The nozzle of our suction blasting gun speeds the grit up and throws it at the work. It wears, and the owner replaces it.

All positions are ahead of a step in the muzzle, where the bore widens from the 12 mm mixing chamber to 14.5 mm. A 2.5 mm air jet ends 3 mm behind the step, on the same axis. The nozzle is clamped against the step by a hollow holder, whose end face stands 5 mm ahead of it. The holder's bore is 10.3 mm, opening to 11.3 at that face, and runs on to 67.3 mm. The stream must come out clear of the holder. The work lies at 126 mm, and spent grit falls away through an opening between 71 and 98 mm.

Grit is dry and up to 0.5 mm, driven by air at 6 bar. We'll need 20,000 a year for new guns, and spares on top.

Wear decides the material. I turn and drill the nozzle from 16MnCr5 bar and case harden it to 60 HRC, 0.4 mm deep. The 2 mm wall keeps a tough core between the hard skins. Carbide would last longer, but costs more for a piece that is easy to swap.

The bore is 6 mm: 2.4 times the jet's, so there is room for the air it draws in, and 12 of the largest grains wide. The entry is a 60 degree cone that starts at the chamber's own 12 mm, so the grit meets no ledge.

A flange of 14.2 x 5 mm fits the muzzle loosely and is gripped between step and holder. There is no thread on the hard part. The 10 mm barrel slides in the holder's bore.

At 72 mm long it stands 4.7 mm out of the holder, which keeps the stream off the holder's end and leaves 54 mm to the work.

CAD program (FreeCAD, mm):

```python
"""Blast nozzle."""

from math import cos, radians, tan
import FreeCAD as App
import Part
from FreeCAD import Vector

NOZZLE_BORE, NOZZLE_D, NOZZLE_L, FLANGE_D, FLANGE_L, ENTRY_D = 6, 10, 72, 14.2, 5, 12

flange = Part.makePolygon([
    Vector(ENTRY_D / 2, 0, 0),
    Vector(FLANGE_D / 2 - 0.2, 0, 0),
    Vector(FLANGE_D / 2, 0, 0.2),
    Vector(FLANGE_D / 2, 0, FLANGE_L),
    Vector(NOZZLE_D / 2 + 0.4, 0, FLANGE_L),
])
mid = 0.4 * (1 - cos(radians(45)))
fillet = Part.Arc(
    Vector(NOZZLE_D / 2 + 0.4, 0, FLANGE_L),
    Vector(NOZZLE_D / 2 + mid, 0, FLANGE_L + mid),
    Vector(NOZZLE_D / 2, 0, FLANGE_L + 0.4),
).toShape()
nozzle = Part.makePolygon([
    Vector(NOZZLE_D / 2, 0, FLANGE_L + 0.4),
    Vector(NOZZLE_D / 2, 0, NOZZLE_L - 1),
    Vector(NOZZLE_D / 2 - 0.6, 0, NOZZLE_L),
    Vector(NOZZLE_BORE / 2, 0, NOZZLE_L),
    Vector(NOZZLE_BORE / 2, 0, (ENTRY_D - NOZZLE_BORE) / 2 / tan(radians(30))),
    Vector(ENTRY_D / 2, 0, 0),
])

profile = Part.Face(Part.Wire(flange.Edges + [fillet] + nozzle.Edges))
result = profile.revolve(Vector(0, 0, 0), Vector(0, 0, 1), 360)
Part.show(result)
```
